Design the hollow shaft that takes a belt's drive to a strain-wave reducer in a robot's elbow. A cable sleeve of 55 mm outside diameter runs through it and turns separately.

Measure from the reducer's input face. That face is 102 mm across, with a 72 mm spigot 3 mm high and six M4 threads on a 92 mm circle. A ball bearing, 80 × 100 × 10, supports the far end between 73 and 83 mm; it is fitted last, from the belt's end. The belt is HTD 5M, 9 mm wide, centred at 96 mm, and comes from a flanged 24-tooth pulley; the shaft must turn at half that pulley's speed. Just before the bearing the housing narrows to 95 mm.

It sees 2.5 N m, 45 N of belt tension and 2,500 rpm. Four hundred are needed yearly.

Half speed from 24 teeth means 48, and a 48-tooth pulley is 75.3 mm across. That is less than the bearing's 80 mm bore, so I cut the teeth into the shaft itself and the bearing still slides over them. Flange, tube and pulley become one turned piece, with no joint to run out.

I use 6061-T6: the torque is small, and a light part is easier to accelerate. The flange is 102 mm across and 6 thick, bored 72 to sit on the spigot. The tube is 84 mm outside, which clears the 95 mm opening and gives the bearing a shoulder at 73 mm. Its seat is 0.015 mm over size for a light press.

Toward the pulley the bore narrows to 57 mm, 1 mm clear of the sleeve all round. The teeth are 13 mm long for the 9 mm belt and have no flanges, since the motor's pulley guides it.

The model, in CadQuery:

```python
"""Drive tube."""

import math
import cadquery as cq

CLEARANCE = {3: 3.4, 4: 4.5, 5: 5.5, 6: 6.6, 8: 9, 10: 11}
LEAD = 0.5  # lead-in chamfer of bores and spigots
TIGHT = 0.03  # twice the interference of the bearing's seat, which has a shoulder

J4_BORE = 57
J4_IN, J4_IN_Z, J4_IN_PCD, J4_IN_PILOT = 102, 41, 92, 72
TUBE_BEARING_BORE, TUBE_BEARING_WIDTH = 80, 10
BELT_PITCH = 5
BELT_LAND = 0.57
GROOVE_DEPTH, GROOVE_R, GROOVE_MOUTH_R = 2.2, 1.5, 1.9
J4_BELT_DRIVEN = 48


def pitch_radius(teeth):
    return teeth * BELT_PITCH / (2 * math.pi)


def pulley_od(teeth):
    return round(2 * (pitch_radius(teeth) - BELT_LAND), 2)


def grooves(teeth, z0, z1):
    # two circles, at the root and at the mouth, joined by their outer tangents
    root, mouth = GROOVE_R - GROOVE_DEPTH, 0.5  # from the pulley's outside
    lean = (GROOVE_R - GROOVE_MOUTH_R) / (mouth - root)
    side = math.sqrt(1 - lean**2)
    root_x, root_y = root + GROOVE_R * lean, GROOVE_R * side
    mouth_x, mouth_y = mouth + GROOVE_MOUTH_R * lean, GROOVE_MOUTH_R * side
    one = (
        cq.Workplane("XY", origin=(0, 0, z0))
        .moveTo(root_x, -root_y)
        .lineTo(mouth_x, -mouth_y)
        .threePointArc((mouth + GROOVE_MOUTH_R, 0), (mouth_x, mouth_y))
        .lineTo(root_x, root_y)
        .threePointArc((root - GROOVE_R, 0), (root_x, -root_y))
        .close()
        .extrude(z1 - z0)
        .val()
    )
    return cq.Workplane("XY").polarArray(pulley_od(teeth) / 2, 0, 360, teeth).eachpoint(lambda loc: one.moved(loc))


BARREL_REAR = 80
J4_SEAT_X = 204
TUBE_FLANGE_T, TUBE_D, TUBE_PULLEY_END, TUBE_GROOVES = 6, 84, 101, 13  # from the reducer's input flange
TUBE_SHOULDER = J4_SEAT_X - J4_IN_Z - BARREL_REAR - TUBE_BEARING_WIDTH
TUBE_SEAT_END = TUBE_SHOULDER + TUBE_BEARING_WIDTH + 1

PILOT_R, FLANGE_R, TUBE_R, BORE_R = J4_IN_PILOT / 2, J4_IN / 2, TUBE_D / 2, J4_BORE / 2
SEAT_R = (TUBE_BEARING_BORE + TIGHT / 2) / 2
PULLEY_R = pulley_od(J4_BELT_DRIVEN) / 2
DRIVE_TUBE = [
    (PILOT_R, LEAD),
    (PILOT_R + LEAD, 0),
    (FLANGE_R - LEAD, 0),
    (FLANGE_R, LEAD),
    (FLANGE_R, TUBE_FLANGE_T - LEAD),
    (FLANGE_R - LEAD, TUBE_FLANGE_T),
    (TUBE_R, TUBE_FLANGE_T),
    (TUBE_R, TUBE_SHOULDER - LEAD),
    (TUBE_R - LEAD, TUBE_SHOULDER),
    (SEAT_R, TUBE_SHOULDER),
    (SEAT_R, TUBE_SEAT_END - LEAD),
    (SEAT_R - LEAD, TUBE_SEAT_END),
    (PULLEY_R, TUBE_SEAT_END),
    (PULLEY_R, TUBE_PULLEY_END - LEAD),
    (PULLEY_R - LEAD, TUBE_PULLEY_END),
    (BORE_R + LEAD, TUBE_PULLEY_END),
    (BORE_R, TUBE_PULLEY_END - LEAD),
    (BORE_R, TUBE_SHOULDER),
    (PILOT_R, TUBE_SHOULDER - 8),
]
TUBE_HOLES = (
    cq.Workplane("XY", origin=(0, 0, -0.5))
    .polarArray(J4_IN_PCD / 2, 0, 360, 6)
    .circle(CLEARANCE[4] / 2)
    .extrude(TUBE_FLANGE_T + 1)
)

tube = cq.Workplane("XZ").polyline(DRIVE_TUBE).close().revolve(360, (0, 0, 0), (0, 1, 0))
tube = tube.cut(grooves(J4_BELT_DRIVEN, TUBE_PULLEY_END - TUBE_GROOVES, TUBE_PULLEY_END + 1))
tube = tube.cut(TUBE_HOLES)

result = tube
```
